In our walking robot the ankle post doesn't stand over the middle of the foot, so something must spread its load into the thin foot plate. That is this part; two a year. Datum: the foot's centre line, directly under the ankle axis. The post is 12 mm thick and 24 mm deep fore and aft. It stands 19 mm inboard, with two M4 threads in its end, 14 mm apart. The foot plate is 4 mm thick and has four countersunk M4 holes from below, at 38 × 14 mm about the datum. Keep clear of a connector from 22 mm ahead and a nut from 24 mm behind; the foot's edges are 35 mm to each side. The robot puts 123 N on one foot, at worst on its outer edge, 54 mm outboard of the post, so 6.6 N m. The post must not twist on its screws.

To stop the post twisting, I let it stand in a slot 12.1 mm wide and 2 mm deep, so that the slot's flanks and not the screws hold its angle. The bar is 24 mm deep like the post, and 56 mm long, which leaves a 3 mm shoulder outside the slot.

Four 4.5 mm holes match the foot plate. The inner pair lets screws through into the post. The outer pair takes screws with nuts on top, so nothing has to be tapped in this part.

Thickness comes from the section under the post, where the slot and two holes weaken it most. With 8 mm of bar, 6 mm remains there over 15 mm of width. Taking 6.6 N m alone, without help from the foot plate, it sees 74 MPa. That is comfortable for 6061-T6.

It is milled from flat bar in two set-ups. Turned end for end, the same piece fits the other foot.

CAD program (build123d, mm):

```python
"""Foot bar."""

from build123d import *

ARM_T = 12
GROOVE_DEPTH = 2
GROOVE_PLAY = 0.1
CLEAR = {3: 3.4, 4: 4.5, 5: 5.5}
FOOT_BAR = (56, 24, 8)
FOOT_SCREWS = (38, 14)  # four M4 from below: the inner pair enters the post, and the outer pair has nuts
ON_BASE = (Align.CENTER, Align.CENTER, Align.MIN)
HANGING = (Align.CENTER, Align.CENTER, Align.MAX)

with BuildPart() as bar:
    Box(*FOOT_BAR, align=ON_BASE)
    with Locations((-FOOT_SCREWS[0] / 2, 0, FOOT_BAR[2])):  # the post stands in this slot
        Box(ARM_T + GROOVE_PLAY, FOOT_BAR[1], GROOVE_DEPTH, align=HANGING, mode=Mode.SUBTRACT)
    with GridLocations(*FOOT_SCREWS, 2, 2):
        Hole(CLEAR[4] / 2)

result = bar.part
```
